Two AA cells lie side by side in a toy's battery bay, pointing opposite ways. Design the plate that joins them in series at one end. There are two in each toy, so 200,000 a year.

Measure from the bay's floor and from the line midway between the cells. The cell axes are 14.8 mm apart and 7.3 mm above the floor; the door is 15.3 mm above it. One cell meets the plate with its plus pip, which may be as short as 1 mm. The other presses through a coil spring, 5 mm outside and 4.1 mm inside, soldered to the plate.

The plate slides down into a 0.4 mm gap at the bay's end, 25.1 mm wide between its guides. Guide lips reach 1.1 mm in front of it and stop the cell's shoulder. The floor is 1.2 mm thick and has a slot of 4 by 1.1 mm on the midway line. Current is 0.22 A, up to 0.65 A with a stalled motor. The plate must not lift out when cells are changed.

A flat strip would fail here: the lips stop the cell 1.1 mm from the plate, and the shortest pip is only 1 mm. So I press a dimple 0.8 mm high on each cell's axis. One reaches the pip with 0.7 mm to spare. The other is 4 mm wide at its root and centres the spring, whose inside is 4.1 mm, while it is soldered.

The plate is brass, 0.3 mm thick, stamped and nickel plated. Brass conducts well and bends without cracking, and nickel keeps the contact clean and takes solder. It measures 24.8 by 15 mm, so it covers both axes and ends 0.3 mm below the door.

A tag 3.4 mm wide passes through the slot in the floor and is bent over by 45° behind it. That locks the plate in without a screw or glue. The bend's inner radius is one sheet thickness.

The part in FreeCAD (millimetres):

```python
"""Bridge contact. x counts from the line midway between the cells, y is the height above the bay's floor, and z points away from the cells."""

import math
import FreeCAD as App
import Part
from FreeCAD import Vector

EX, EZ = Vector(1, 0, 0), Vector(0, 0, 1)
FAR = 70  # past the plate's edges
CELL_PITCH = 14.8
CELL_Y = 23.7
BAY_FLOOR = 16.4
BAY_WALL = 1.2
CONTACT_T, CONTACT_W, CONTACT_H, TAG_W, TAG_LONG = 0.3, 10, 15, 3.4, 5
DIMPLE_D, DIMPLE_H = 2.4, 0.8  # it reaches the shortest plus pip of IEC LR6 (1 mm) past the guides' lips, or centres a spring
TAG_BEND = 45  # each tag is bent over behind the bay's floor


def rounded_plate(width, y0, y1, r):
    """A plate centred on x = 0, with its four corners rounded."""
    box = Part.makeBox(width, y1 - y0, CONTACT_T, Vector(-width / 2, y0, 0))
    return box.makeFillet(r, [e for e in box.Edges if abs(e.Length - CONTACT_T) < 1e-6])


def dimples(long):
    """One on the axis of each cell that a plate serves."""
    return [(x, CELL_Y - BAY_FLOOR) for x in sorted({(CONTACT_W - long) / 2, (long - CONTACT_W) / 2})]


def flat_contact(long):
    """As it is stamped and slid in."""
    plate = rounded_plate(long, 0, CONTACT_H, 1)
    plate = plate.fuse(rounded_plate(TAG_W, -TAG_LONG, 1, 0.5)).removeSplitter()
    bumps, hollows = [
        [Part.makeCone(DIMPLE_D / 2 + DIMPLE_H, DIMPLE_D / 2, DIMPLE_H, Vector(x, y, z), -EZ) for x, y in dimples(long)]
        for z in (0, CONTACT_T)
    ]
    return plate.multiFuse(bumps).cut(hollows).removeSplitter()


flat = flat_contact(CELL_PITCH + CONTACT_W)

centre, allowance = Vector(0, -BAY_WALL, 2 * CONTACT_T), math.radians(TAG_BEND) * 1.5 * CONTACT_T
tip_end = -BAY_WALL - allowance
tip = flat.common(Part.makeBox(2 * TAG_W, tip_end + 2 * TAG_LONG, 2, Vector(-TAG_W, -2 * TAG_LONG, -1)))
tip = tip.translated(Vector(0, allowance, 0)).rotated(centre, -EX, TAG_BEND)

section = Part.Face(Part.makePolygon([
    Vector(-TAG_W / 2, -BAY_WALL, 0),
    Vector(TAG_W / 2, -BAY_WALL, 0),
    Vector(TAG_W / 2, -BAY_WALL, CONTACT_T),
    Vector(-TAG_W / 2, -BAY_WALL, CONTACT_T),
    Vector(-TAG_W / 2, -BAY_WALL, 0),
]))
bend = section.revolve(centre, -EX, TAG_BEND)

contact = flat.common(Part.makeBox(2 * FAR, FAR + BAY_WALL, 2, Vector(-FAR, -BAY_WALL, -1)))
contact = contact.fuse(bend).fuse(tip).removeSplitter()

result = contact
Part.show(result)
```
